A crank's plastic knob has to spin freely on the crank's end and never come off. This part is the pin it turns on.

Measure from the top face of the crank's eye, on which the knob stands. The knob's bore is 11.3 mm at its foot and widens evenly to 12. At 37.5 mm it opens into a recess 15.3 mm across, which runs up to the knob's top at 42; nothing should stick out there into the palm. The eye is 6.8 mm thick with an 8.1 mm hole. Under it is a pocket 13.5 mm across and 5.2 mm deep.

The hand pushes sideways with 33 N, about 35 mm up. The knob is washed with the rest. 4,000 a year, fitted with a small bench press.

One turned piece of stainless 304 serves as axle and rivet, so no nut can work loose under the spinning knob.

The axle is 11 mm across, with 0.3 mm of play at the foot of the bore and 1 mm at its top. It is 38.1 mm long, 0.6 more than the knob's seat, so the knob stays free after the tail has been peened. The head is 15 mm across and 3 thick, and guides the knob's top with 0.3 mm of play in the recess. It ends 0.9 mm below the knob's top, and its edge is chamfered.

At the eye the axle steps down to 8 mm. The step rests on the crank and takes the press force, which would otherwise pinch the knob. The tail is peened to a head 11 mm across and 2 mm thick, inside the pocket. A plain small press can't do this: at one stroke the solid tail takes about 95 mm² × 1000 MPa = 95 kN. The bench press must be an orbital one, which works the head a little at a time and needs only a fraction of that force.

Bending is slight: 33 N × 35 mm on the 8 mm tail gives 23 MPa.

The model, in CadQuery:

```python
"""Knob stud. Its origin is the shoulder; the tail is peened under the crank's eye."""

import cadquery as cq

EYE_T = 6.8
KNOB_SEAT = 37.5
KNOB_FLOAT = 0.6
AXLE_D, AXLE_HEAD_D, AXLE_HEAD_H, AXLE_CHAMFER, TAIL_D, TAIL_HEAD_D, TAIL_HEAD_H = 11, 15, 3, 0.8, 8, 11, 2
AXLE_L = KNOB_SEAT + KNOB_FLOAT
peened = True

d = TAIL_HEAD_D if peened else TAIL_D

stud = (
    cq.Workplane("XY", origin=(0, 0, AXLE_L))
    .circle(AXLE_HEAD_D / 2)
    .extrude(AXLE_HEAD_H)
    .faces(">Z")
    .edges()
    .chamfer(AXLE_CHAMFER)
)
axle = cq.Workplane("XY").circle(AXLE_D / 2).extrude(AXLE_L)
tail = cq.Workplane("XY").circle(TAIL_D / 2).extrude(-EYE_T)
tail_head = (
    cq.Workplane("XY", origin=(0, 0, -EYE_T))
    .circle(d / 2)
    .extrude(-TAIL_HEAD_H * (TAIL_HEAD_D / d) ** 2)
)

result = stud.union(axle).union(tail).union(tail_head)
```
